A drone's 2.4 GHz control aerial runs up inside a plastic tube, 4 mm outside and 104 mm long, which has to stand upright on the electronics cover. At that corner an M3 stud sticks up 6.5 mm through a 3.4 mm hole in the cover, and nothing else holds the cover down there. Design the piece that joins tube to stud, thirty a year; the tube weighs about 1 g, and a side hole for the aerial begins 9.1 mm above its foot and must stay open.

This piece is both a nut for the cover and a foot for the tube. Metal is best kept away from an aerial, so I turn it from nylon bar, 6 mm in diameter and 15 mm long.

From below comes an M3 thread, 8 mm deep. The stud fills 6.5 mm of it, so the socket tightens on the cover before the stud runs out of thread. From above comes a seat of 4.1 mm bore, 6 mm deep, with 0.1 mm of play for glue. It ends 3.1 mm below the tube's side hole.

A 2.5 mm bore joins the two, and the step round it is the tube's stop. The wall is 0.95 mm round the seat, enough for a 1 g tube. Both outer edges are chamfered by 0.3 mm.

The model, in CadQuery:

```python
"""Aerial socket."""

import cadquery as cq

M3 = 3
M3_PITCH = 0.5
GLUE_PLAY = 0.1  # of a glued round seat, on its diameter
EDGE = 0.3  # chamfer of turned ends
POST_STUD = 8
AERIAL_D = 4
SOCKET_D = 6
SOCKET_H = 15
SOCKET_SEAT = 6


def socket_bore(height, seat, thread, tube):
    """An M3 thread from below, and a glued seat for a tube from above."""
    core = cq.Workplane("XY").circle((M3 - M3_PITCH) / 2).extrude(height)
    tube_seat = (
        cq.Workplane("XY", origin=(0, 0, height))
        .circle((tube + GLUE_PLAY) / 2)
        .extrude(-seat)
    )
    return cq.Workplane("XY").circle(M3 / 2).extrude(thread).union(core).union(tube_seat)


result = (
    cq.Workplane("XY")
    .circle(SOCKET_D / 2)
    .extrude(SOCKET_H)
    .edges("%CIRCLE")
    .chamfer(EDGE)
    .cut(socket_bore(SOCKET_H, SOCKET_SEAT, POST_STUD, AERIAL_D))
)
```
